Design the top cover of a tensile tester's base, 300 a year, on which laboratory liquids may be spilled above mains parts. From the middle between the feet, with y to the rear, it lies on a bed spanning x ±224, y -122 to 158, with 7 mm holes for its M5 studs at (±200, -45) and (±200, 135), inside a rim at x ±227.5, y 163.5 with a seal for gaps of 1.3 to 3.7 mm, and reaches over a fascia's top, 1 mm lower, 522 mm wide where it meets the rim at y -108, with its apex at y -263. Through it pass a 128 mm square column at (-120, 71), which narrows from y 26 to 118 mm at its front, y 7, a 128 × 32 mm grip mount with a 58 mm round boss at (-120, -80) that shifts 0.5 mm, an 8 mm rod at (-200, 58), a 146 × 40 mm cable way at (85, 35), M5 screws at (85 ±45, -14) and (85 ±70, 118), and an emergency stop at (207, -176), pressed with 40 N, its 29 mm nut below. The stop stands on a 64 mm square pad, held from under the deck by 2.9 mm screws at (185, -198) and (219, -151).

Spills ask for as few joints as possible, so the deck is one sheet from the fascia's apex to the rear seam. It is 2 mm DC01, laser cut and powder coated. Studs welded underneath hold it, so its fixing needs no hole.

Behind the fascia it is 450 mm wide, which leaves a 2.5 mm seam, the middle of the seal's range. Column, mount and rod pass with 1 mm all round. The deck therefore takes no test force, and the mount can still be shifted by 0.5 mm. These gaps are unsealed, so the spill has to be tested.

The nose runs 141 mm past the bed. The stop button sits 54 mm out: counting only a strip 100 mm wide, 40 N × 54 mm gives 32 MPa. Under a heavier hand the nose bends 1 mm and rests on the fascia. The button's opening is 48 mm, which leaves a key 9.5 mm round its nut.

CAD program (build123d, mm):

```python
"""Deck. A cover on studs of its own: column and lower mount pass through it, so it carries none of the test force."""

import math
from build123d import *

AXIS_X, AXIS_Y = -120, -80  # the load axis
DECK_T, DECK_HALF, DECK_BACK, DECK_CORNER = 2, 225, 161, 18
DECK_GAP = 1  # round the column and the lower mount, which stand on the bed
SEAM_Y = -108
FLANK_TAPER = 10
DECK_NOSE = (261, -263, 600, 28)
STOP_X = 207
STOP_Y = -176
PAD_ROOM = 48
PAD_SCREWS = [(-22, -22), (12, 25)]
COLUMN_HALF = 64
COLUMN_FRONT = 7
COLUMN_BACK = 135
LIP_HALF = 59
SHOULDER_Y = 26
LIMIT_X = -200
LIMIT_Y = 58
LIMIT_D = 8
MOUNT_LONG = 128
MOUNT_W = 32
MOUNT_BOSS = 58
MOUNT_CORNER = 8
MOUNT_BLEND = 8.5
CONSOLE_X = 85
STAND_SCREWS = [(-45, -14), (45, -14), (-70, 118), (70, 118)]
BOARD_Y = 56
UNDER_ROW = -21
CABLE_WAY, CABLE_WAY_SIZE, CABLE_WAY_CORNER = (CONSOLE_X, BOARD_Y + UNDER_ROW), (146, 40), 10  # through deck and bed
HIGH = (Align.CENTER, Align.CENTER, Align.MAX)
UP = (0, 0, 1)
RIGHT = (1, 0, 0)
CLEAR = {3: 3.4, 3.5: 3.9, 4: 4.5, 5: 5.5, 6: 6.6, 8: 9, 10: 11, 12: 13}  # ISO 273


def facing(way, points, across=None):
    """Places at the points whose z looks the given way, out of the face that is drilled or screwed."""
    return [Plane(origin=p, x_dir=across, z_dir=way).location for p in points]


def level(points, z, way=UP):
    return facing(way, [(x, y, z) for x, y in points], RIGHT)


def shifted(points, x, y=0):
    return [(px + x, py + y) for px, py in points]


def block(x0, x1, y0, y1, z0, z1, mode=Mode.ADD):
    with Locations(((x0 + x1) / 2, (y0 + y1) / 2, (z0 + z1) / 2)):
        Box(abs(x1 - x0), abs(y1 - y0), abs(z1 - z0), mode=mode)


def drill(places, diameter, depth):
    with Locations(*places):
        Cylinder(diameter / 2, depth, align=HIGH, mode=Mode.SUBTRACT)


def outline(points, plane=Plane.XY):
    with BuildSketch(plane) as sketch:
        Polygon(*points, align=None)
    return sketch.sketch


def nose(z, half, apex, bow, corner, inset=0):
    """The plan of the base in front of the seam: tapered flanks, round corners and a bowed front. When it is set in, it runs on past the seam."""
    half, apex, bow, corner = half - inset, apex + inset, bow - inset, corner - inset
    taper = math.radians(FLANK_TAPER)
    along, out, hub = Vector(-math.sin(taper), -math.cos(taper)), Vector(math.cos(taper), -math.sin(taper)), Vector(0, apex + bow)
    start = Vector(half, SEAM_Y) - out * corner - hub
    radial = start + along * (math.sqrt(start.dot(along) ** 2 - start.length**2 + (bow - corner) ** 2) - start.dot(along))
    centre, radial = hub + radial, radial.normalized()
    right = [Vector(half, SEAM_Y) - along * inset, centre + out * corner, centre + (out + radial).normalized() * corner, centre + radial * corner]
    left = [Vector(-p.X, p.Y) for p in right]
    with BuildSketch(Plane.XY.offset(z)) as plan:
        with BuildLine():
            Polyline(left[1], left[0], right[0], right[1])
            ThreePointArc(*right[1:])
            ThreePointArc(right[3], (0, apex), left[3])
            ThreePointArc(*left[:0:-1])
        make_face()
    return plan.sketch.face()


def cable_way():
    with BuildSketch() as way:
        with Locations(CABLE_WAY):
            RectangleRounded(*CABLE_WAY_SIZE, CABLE_WAY_CORNER)
    return way.sketch


def mount_plan(play=0):
    with BuildSketch() as plan:
        Rectangle(MOUNT_LONG, MOUNT_W)
        fillet(plan.vertices(), MOUNT_CORNER)
        Circle(MOUNT_BOSS / 2)
        fillet(plan.vertices().filter_by(lambda v: abs(v.X) < MOUNT_BOSS / 2), MOUNT_BLEND)
        if play:
            offset(amount=play)
    return plan.sketch


side = [(LIP_HALF + DECK_GAP, COLUMN_FRONT - DECK_GAP), (COLUMN_HALF + DECK_GAP, SHOULDER_Y), (COLUMN_HALF + DECK_GAP, COLUMN_BACK + DECK_GAP)]
with BuildPart() as deck:
    extrude(nose(0, *DECK_NOSE), DECK_T, UP)
    block(-DECK_HALF, DECK_HALF, SEAM_Y, DECK_BACK, 0, DECK_T)
    fillet(deck.edges().filter_by(Axis.Z).group_by(Axis.Y)[-1], DECK_CORNER)
    for points, diameter in ((shifted(STAND_SCREWS, CONSOLE_X), CLEAR[5]), ([(LIMIT_X, LIMIT_Y)], LIMIT_D + 2), ([(STOP_X, STOP_Y)], PAD_ROOM), (shifted(PAD_SCREWS, STOP_X, STOP_Y), CLEAR[3])):
        drill(level(points, DECK_T), diameter, DECK_T)
    for window in (cable_way(), outline(shifted(side + [(-x, y) for x, y in side[::-1]], AXIS_X)), Pos(AXIS_X, AXIS_Y) * mount_plan(DECK_GAP)):
        extrude(window, DECK_T, UP, mode=Mode.SUBTRACT)

result = deck.part
```
